Closing the lower rear of a drone's fuselage, this panel lets about 2 l/s of warm air out of the battery bay through at least 350 mm² while rain beats on it; the bay itself may get wet, for its tight floor drains. Take the centre of the belly's upper rim at the rear plane as datum: a cast frame begins 87 mm up, the side shells (130 mm across outside) begin 13.3 mm ahead, and two 24 mm camera turrets of the belly end under the panel at ±52 mm, 13 mm ahead. The frame's two M3 threads sit at ±20 mm, 72 mm up, in tabs whose faces lie 2 mm ahead, and a parachute bracket is clamped there from behind on a plane 0.2 mm behind the datum; two 2.2 mm screws come up through the belly at ±26 mm, 1.6 mm behind it. The yearly need is 4,000.

PC-ABS suits a visible cover that carries little load, since steel sleeves take the clamping at its upper screws, and moulding forms its vents and screw bosses together. The wall is 2 mm, which fills the space between the rear plane and the frame's tabs.

The panel wraps round both rear corners to meet the shells, and keeps 0.3 mm from belly and frame at its front edges, which its draft widens to 0.44 mm at the rear plane. Above each camera turret it bulges as part of a 24 mm sphere, so the turret's outline runs out smoothly.

Each vent is a recess whose floor lies 9.5 mm ahead of the rear plane, which shelters the slots from falling rain; what the wind drives through them drains off the bay's floor. There are 32 slots of 3 × 4.4 mm, or 422 mm² in all, small enough to leave a firm grid.

At the upper screws a pad 8 mm across rises 0.2 mm toward the bracket. But an M3 screw tightened to 1 N m clamps with about 1.7 kN, or 40 MPa on the 41 mm² that a plain 3.4 mm hole would leave of the pad, under which PC-ABS creeps and the screw loses its preload. Both holes are therefore 5.1 mm wide, for steel sleeves 3.2 × 5 × 2.3 mm that take the clamping. The sleeves are 0.1 mm longer than wall and pad together, because the tabs' draft and the bracket's lean widen the gap there to 2.4 mm on the screws' axes, and to just over 2.3 mm at the sleeves' upper edges, where the bracket first bears as the screws draw it in. A dab of sealant round each holds it until the bracket is on, and then keeps the panel from rattling. The lower screws cut their threads in two bosses, whose pilot holes are cored from below.

The model, in CadQuery:

```python
"""Tail panel. The origin lies 22 mm below the brief's datum; x points right, y ahead and z up."""

import math
import cadquery as cq

SIDES = (1, -1)  # right, left
DRAFT = 1
WALL = 2  # of mouldings
RIB_ROOT = 0.8  # the round at the foot of a moulded rib
SEAM = 0.3  # between two covers
SLEEVE_HOLE = 5.1  # for steel sleeves 3.2 x 5 x 2.3, which take the clamping of the bracket's screws
PILOT = {2.2: 1.8, 2.9: 2.4}  # for thread-forming screws


def tan(degrees):
    return math.tan(math.radians(degrees))


HALF = 65
SILL = 22
TOP = 160
TAIL_FLAT, TAIL_CORNER = 40, 13  # the tail's corners are chamfered
YOKE_UNDER = 109
BRACKET_SCREWS = [(20, 94), (29, 149)]  # x and z of the bracket's screws; only the first pair passes through this panel
TAIL_SCREWS = [(26, -1.6), (-26, -1.6)]
VENT_X, VENT_Z, VENT_FLOOR = (42, 57), (59, 100), 9.5
LOW_TURRET = (52, TAIL_CORNER, 24)


def tail_body(inset=0):
    """The tail without its turrets and vents, open-ended beyond the panel's edges."""
    turn = math.atan2(TAIL_CORNER, HALF - TAIL_FLAT)
    corner = TAIL_FLAT - inset * math.tan(turn / 2)
    back = corner + (50 - inset) / math.tan(turn)
    return (
        cq.Workplane("XY")
        .polyline([(-corner, inset), (corner, inset), (back, 50), (-back, 50)])
        .close()
        .extrude(TOP)
        .edges("|Z")
        .edges("<Y")
        .fillet(12 - inset)
    )


def vent(side, inset=0):
    """The recess of a vent, from 1 mm behind the tail to the vent's floor, with a draft of 4 degrees."""
    long = VENT_Z[1] - VENT_Z[0] + 2 * inset
    wide = VENT_X[1] - VENT_X[0] + 2 * inset
    depth, radius = VENT_FLOOR + inset + 1, 2.5 + inset
    lean = depth * tan(4)
    mouth = cq.Sketch().rect(long, wide).vertices().fillet(radius)
    floor = cq.Sketch().rect(long - 2 * lean, wide - 2 * lean).vertices().fillet(radius - lean)
    return (
        cq.Workplane("ZX", origin=(side * sum(VENT_X) / 2, -1, sum(VENT_Z) / 2))
        .placeSketch(mouth, floor.moved(cq.Location((0, 0, depth))))
        .loft()
    )


def tail_skin(inset=0):
    skin = tail_body(inset)
    for side in SIDES:
        seat = cq.Plane((side * LOW_TURRET[0], LOW_TURRET[1], SILL), (0, 1, 0), (0, 0, 1))
        skin = skin.union(cq.Workplane(seat).sphere(LOW_TURRET[2] / 2 - inset))
        skin = skin.cut(vent(side, inset))
    return skin


low, high = SILL + SEAM, YOKE_UNDER - SEAM
panel = tail_skin().cut(tail_skin(WALL))

# bosses of the tail's screws
for x, y in TAIL_SCREWS:
    panel = panel.union(cq.Workplane("XY", origin=(x, y, low)).circle(3).extrude(7))
    panel = panel.union(
        cq.Workplane("XY", origin=(x, y, low)).box(6, 1 - y, 7, centered=(True, False, False))
    )

# the panel's edges
panel = panel.intersect(
    cq.Workplane("XZ", origin=(0, TAIL_CORNER, (low + high) / 2))
    .rect(2 * (HALF - 0.9), high - low)
    .extrude(TAIL_CORNER + 6, taper=0.6)
)

inner_wall = tail_body(WALL).shells().val()


def at_vent_foot(edge):
    """Whether an edge runs where the back of a vent rises from the panel's inner wall."""
    at = edge.positionAt(0.5)
    return (
        VENT_X[0] - WALL < abs(at.x) < VENT_X[1] + WALL
        and VENT_Z[0] - WALL < at.z < VENT_Z[1] + WALL
        and at.y < VENT_FLOOR + WALL - 0.1
        and inner_wall.distance(cq.Vertex.makeVertex(at.x, at.y, at.z)) < 0.01
    )


panel = panel.edges().filter(at_vent_foot).fillet(RIB_ROOT)  # round the backs of the vents

slots = [
    (VENT_Z[0] + 4.4 + 4.6 * row, side * (VENT_X[0] + 4.6 + 5.8 * column))
    for side in SIDES
    for row in range(8)
    for column in range(2)
]
panel = panel.cut(
    cq.Workplane("ZX", origin=(0, VENT_FLOOR, 0)).pushPoints(slots).rect(3, 4.4).extrude(WALL)
)

foot_x, foot_z = BRACKET_SCREWS[0]
feet = cq.Workplane("XZ").pushPoints([(side * foot_x, foot_z) for side in SIDES])
# meets the parachute's bracket, which leans 1 degree with the cast frame's back
panel = panel.union(feet.circle(4).extrude((YOKE_UNDER - foot_z - 3) * tan(DRAFT)))
panel = panel.cut(
    cq.Workplane("XZ")
    .pushPoints([(side * foot_x, foot_z) for side in SIDES])
    .circle(SLEEVE_HOLE / 2)
    .extrude(WALL + 1, both=True)
)

panel = panel.cut(
    cq.Workplane("XY", origin=(0, 0, SILL - 5))
    .pushPoints(TAIL_SCREWS)
    .circle(PILOT[2.2] / 2)
    .extrude(11)
)

result = panel
```
